The gear case of a 73 kg wheeled robot stands on the hull's 2 mm steel floor and leans on it with up to 86 N m about the axle; this part reinforces the floor from below, where stones and water reach it. Measured from the point under the axle on the centreline, four M8 screws with heads 4.4 mm high come up 44 mm ahead and behind and 40 mm to each side, an oil plug with a 14 mm collar sits in the middle, and the case covers 72 mm ahead, 66 mm behind and 50 mm to each side. The floor's tail bend begins 73 mm behind, the hull's steel sides stand 108 mm to each side and reach 7 mm below the floor, no screw head may hang lower than they do, and 150 are needed a year.

The torque pulls on the screws with 86/0.088 = 980 N, about 490 N at each of two, and a bare 2 mm floor would flex round them. I double it with a flat plate of S235, which welds to the steel floor and is coated with it. The coat can't reach between the two sheets, where water would creep in and rust them, so both meeting faces get weld-through zinc primer before welding. After it, and before the coat, the plate's edges get a bead of seam sealer, which is also wiped flush into the seam in its five holes, so that screws and plug keep their room. I ask the floor's designer to note the primer on the 162 x 216 mm that the plate covers.

Thickness follows from the 7 mm under the floor: 2 mm of plate and a 4.4 mm head make 6.4 mm, while a 3 mm plate would push the heads out below the sides. The plate runs the full 216 mm from side to side, so the load reaches the stiff walls, and back to where the tail bend begins. In front it ends 89 mm ahead of the axle, 17 mm past the case.

It is laser-cut, with 4 mm corner radii, four 9 mm screw holes and an 18 mm hole that leaves 2 mm round the oil plug's collar.

The part in CadQuery (millimetres):

```python
"""Skid plate. Doubles the floor under the gear case, which leans on it with the axle's torque.
x = 0 lies 315 mm ahead of the axle, and x grows toward the tail; z = 0 is the plate's underside."""

import cadquery as cq

WHEELBASE = 630
AXLE_X = WHEELBASE / 2
SHEET = 2
CLEAR = {3: 3.4, 4: 4.5, 5: 5.5, 6: 6.6, 8: 9}  # clearance holes, ISO 273 medium
HULL_HALF = 110
HULL_REAR = 392
HULL_IN = HULL_HALF - SHEET
SKID_FRONT = 226
CASE_FEET = (88, 80)
DRAIN_PLUG = (10, 1, 8, 14, 3)

DRAIN_HOLE = DRAIN_PLUG[3] + 4
SKID_LENGTH = HULL_REAR - 2 * SHEET - SKID_FRONT

# Before welding: weld-through zinc primer on the top face and on the floor over it.
# After welding, before the coat: seam sealer along the edges, and wiped flush into the seam in all five holes.
skid = (
    cq.Workplane("XY")
    .box(SKID_LENGTH, 2 * HULL_IN, SHEET, centered=(False, True, False))
    .translate((SKID_FRONT, 0, 0))
    .edges("|Z")
    .fillet(4)
)
case_screws = (
    cq.Workplane("XY", origin=(AXLE_X, 0, 0))
    .rarray(*CASE_FEET, 2, 2)
    .circle(CLEAR[8] / 2)
    .extrude(SHEET)
)
drain = cq.Workplane("XY", origin=(AXLE_X, 0, 0)).circle(DRAIN_HOLE / 2).extrude(SHEET)

result = skid.cut(case_screws).cut(drain)
```
